A pool robot must be nearly weightless under water to stay on a wall, and two of these, one at each side of the hull, give part of the lift: about 3 N each, in chlorinated water down to 4 m. The same piece has to serve both sides, turned round, and its lift must be open to correction by 0.4 N once the first robots have been weighed. It stands on two ribs of the hull, 94 mm apart along the robot; measured up from these ribs and inward from the hull's side wall, the room is 26.5 mm wide up to 36 mm, then 51 wide up to a stop at 89.5, and 114 long throughout. One thing stands in it: 17 mm in front of the rear rib's middle, a snap clip of the cover between the wheels comes through the side wall, 9 mm wide, 28 to 31 mm up and 4 mm into the room. That makes 100,000 a year.

Closed-cell bead foam of 40 g a litre takes up no water and costs little weight. To lift 3 N I need 3 / (9.81 × 0.96) = 0.32 litres, which takes three quarters of the room, so the piece follows its stepped shape.

A block of 49 × 110 × 52 mm fills the wide upper part. Two feet, 25 × 23 mm and 37 high, reach down through the narrow part to the ribs. Together they hold about 0.31 litres. Front and rear ends are alike, so turning the piece round makes it fit the other side.

A plain rear foot would hit the clip in the side wall: it stands 1.5 mm off the wall there, and the clip's end would sit 2.6 mm deep in the foam. So each foot has a notch 5 mm deep from its outer face and 7 mm long, over its whole height, at the corner next to the wall and the other foot; both have it, since the piece is turned round. Lengthwise it leaves the clip 2.5 mm, more than the 2 mm by which the piece can slide in its room. The notches cost only 0.02 N.

The 60 mm between the feet stays empty on purpose: a foam filler there adds up to 0.5 N, and shaving the block takes lift away. The filler needs the same notch at its rear end, where the other half of the clip stands.

At 89 mm tall it has 0.5 mm of play under the stop. In the water it rises against that stop and needs no glue or screws. The mould parts at the flat top, and all sides taper away from it.

The part in build123d (millimetres):

```python
"""Float. Closed-cell bead foam, held by the hull's side wall and a stop over it; each of its two feet stands on a rib. Its top lies on z = 0, and +X points to the side wall."""

from build123d import *

DRAFT = 0.7  # degrees
DOWN = (0, 0, -1)
FLOAT = (49, 110, 52)
FLOAT_LEG = (25, 89)
FLOAT_FOOT = 23
CLIP_NOTCH = (5, 7)  # depth from a foot's outer face, and length


def facing(at, way, x_dir=None):
    return Plane(at, x_dir or ((0, 1, 0) if abs(way[0]) > 0.9 else (1, 0, 0)), way)


def block(at, way, size, length, radius=0, draft=DRAFT):
    """A rectangular shape, centred at its foot, that narrows along way."""
    face = Face.make_rect(*size)
    face = facing(at, way) * (face.fillet_2d(radius, face.vertices()) if radius else face)
    return Solid.extrude_taper(face, Vector(way) * length, draft) if draft else Solid.extrude(face, Vector(way) * length)


def pad(*sizes, **more):
    add(block(*sizes, **more))


with BuildPart() as part:
    pad((0, 0, 0), DOWN, FLOAT[:2], FLOAT[2], radius=4)
    with GridLocations(0, FLOAT[1] - 4 - FLOAT_FOOT, 1, 2):
        pad((FLOAT[0] / 2 - FLOAT_LEG[0] / 2 - 1, 0, -FLOAT[2]), DOWN, (FLOAT_LEG[0], FLOAT_FOOT), FLOAT_LEG[1] - FLOAT[2], radius=4)
    # One cut across the gap notches both feet, clear of the clip in the side wall; it widens downward, so that the piece leaves its mould
    notched = FLOAT[1] - 4 - 2 * FLOAT_FOOT + 2 * CLIP_NOTCH[1]
    add(block((FLOAT[0] / 2 - 1, 0, -FLOAT[2]), DOWN, (2 * CLIP_NOTCH[0], notched), FLOAT_LEG[1] - FLOAT[2] + 1, radius=2, draft=-DRAFT), mode=Mode.SUBTRACT)

result = part.part
```
